On each end of a turntable's welded pedestal, the top plate reaches out past the wall and carries the machine's feet there. A stiffener outside the wall must prop it.

- Height between base plate and top plate: 243 mm; welded to both.
- It stands against the wall's flat outer face, centred on it.
- Fixing screws stand 190 mm to each side of the centre, 30 mm out from the wall. Heads and keys need everything beyond 165 mm kept free.
- The base plate ends 98 mm out from the wall. The top plate ends 143 mm out at one end of the pedestal and 93 mm out at the other, and its edges are broken by 1.5 mm. The same prop serves both ends.
- Load, if it works alone: 4 kN down and a 4.2 kN m peak moment that rocks it sideways along the wall.
- Painted; 400 a year.

The prop should be wide along the wall, to resist rocking, and closed on the outside. A channel with its legs against the wall does both. It is laser cut from 8 mm S235 and bent twice, which saves the two long corner welds of a built-up one.

It is 278 mm wide and 83 deep. That leaves 15 mm of base plate outside it for the weld, and its sides end 139 mm from the centre, well clear of the screws. The shorter end of the top plate sets the depth: 10 mm is left there, and the broken edge takes 1.5 mm of that. The other 8.5 mm has room for a fillet of 4 mm throat, which is 5.7 mm wide. A channel 88 mm deep would leave only 3.5 mm flat, too little for it.

The legs' middles are 270 mm apart, so the moment puts 4.2 / 0.27 = 15.6 kN on one of them. With half the weight that is 17.6 kN on about 660 mm², or 27 MPa. The inner bend radius is 12 mm, one and a half times the thickness, which S235 takes without cracking.

The part in OpenSCAD (millimetres):

```openscad
// Stand channel, drawn lying on its web: its height runs along y, from the base plate at y = 0; z = 0 is the middle of the web, and the legs meet the wall at z = 79.

$fn = 96;
eps = 0.01;

STOCK = 3;  // left on cast faces for machining
DECK_Z = 160;
POSITIONER_AT = [1610, -35, 470];
PLATE_T = 20;
RISER_PLATE = 25;
SEAT_PLATE = 8;
SHIM_SKIM = 1;
// the faces that are bolted together are milled flat after welding
FACED_T = RISER_PLATE - STOCK;
SEAT_T = SEAT_PLATE - STOCK;
SHIM_T = PLATE_T - 2 * SHIM_SKIM;
SEAT_Z = DECK_Z + SEAT_T;
COLUMN_T = 8;
COLUMN_BEND = 12;  // inner radius
STAND_H = POSITIONER_AT[2] - SEAT_Z - SHIM_T - 2 * FACED_T;
CHANNEL_LINE = [[-135, 79], [-135, 0], [135, 0], [135, 79]];  // its depth leaves room for the weld under the shorter end of the top plate

// A filled U up to the given top, with corners of radius r about the centres of the bends.
module trough(line, t, bend, r, top) {
    x = line[2][0] - bend - t / 2;
    y = line[2][1] + bend + t / 2;
    hull() {
        for (side = [-1, 1])
            translate([side * x, y])
                circle(r);
        translate([-x - r, y])
            square([2 * (x + r), top - y]);
    }
}

// The section of a folded strip, from its middle line.
module strip(line, t, bend) {
    top = line[3][1];
    difference() {
        trough(line, t, bend, bend + t, top);
        trough(line, t, bend, bend, top + eps);
    }
}

rotate([90, 0, 0])
    translate([0, 0, -STAND_H])
        linear_extrude(height = STAND_H)
            strip(CHANNEL_LINE, COLUMN_T, COLUMN_BEND);
```
